Between an overhead rail beam and the post beside it there is a 50 mm gap, which this part has to bridge at four places in each line (80 a year).

From the post's face: the beam's side is 50 mm away, the wheels of a carriage roll at 143 mm, and the carriage's rack lies at 80 mm. The beam is 150 mm high, and the rack meshes 36 mm above its top. The post is a 120 mm square tube that continues 40 mm above the beam's top. On one side of the line a cable trough runs along the beam in the gap, with its underside 20 mm below the beam's top.

Assume that one stub alone takes 3 kN down at the wheels and 7.5 kN along the beam at the rack, when the carriage's drive peaks. The frame is welded in one piece and never taken apart.

The gap fixes the length at 50 mm, which leaves the section to choose. A short length of 100 x 100 x 6 mm square tube in S235 gives long welds in both directions. It leaves 10 mm beside it on the post and 25 mm above and below on the beam. The 10 mm is the post's rounded corner, so the upright welds there have a slight hollow to fill. Under the cable trough only 5 mm is free above the stub: there the top weld on the beam is kept to a 3 mm throat, which reaches 4.2 mm up, and is laid before the trough goes on. Elsewhere there is enough for full fillets.

At the post's face the wheels' load gives 3 kN x 143 mm = 0.43 kNm, and the rack's gives 7.5 kN x 80 mm = 0.60 kNm across it. With a section modulus of 62,300 mm³ these add up to about 17 MPa at a corner. The rack also meshes 36 + 75 = 111 mm above the stub's middle, so its 7.5 kN twists the stub by 0.83 kNm, for about 8 MPa of shear. Stiffness and weld length matter more here than strength.

A flat plate would bridge the gap too, but would bend easily in one of the two directions. The tube is sawn square at both ends.

CAD program (CadQuery, mm):

```python
"""Rail stub. It runs along Z from the beam's side, at z = 0, to the post's face."""

import cadquery as cq

SQ100_W, SQ100_WALL = 100, 6
SQ120_W = 120
RAIL_X = 620
RAIL_BEAM_W = 120
RAIL_OUT = RAIL_X + RAIL_BEAM_W / 2
RAIL_POST_X = 790

w, wall = SQ100_W, SQ100_WALL
length = RAIL_POST_X - SQ120_W / 2 - RAIL_OUT

bore = (
    cq.Workplane("XY")
    .rect(w - 2 * wall, w - 2 * wall)
    .extrude(length)
    .edges("|Z")
    .fillet(wall)
)

result = (
    cq.Workplane("XY")
    .rect(w, w)
    .extrude(length)
    .edges("|Z")
    .fillet(2 * wall)
    .cut(bore)
)
```
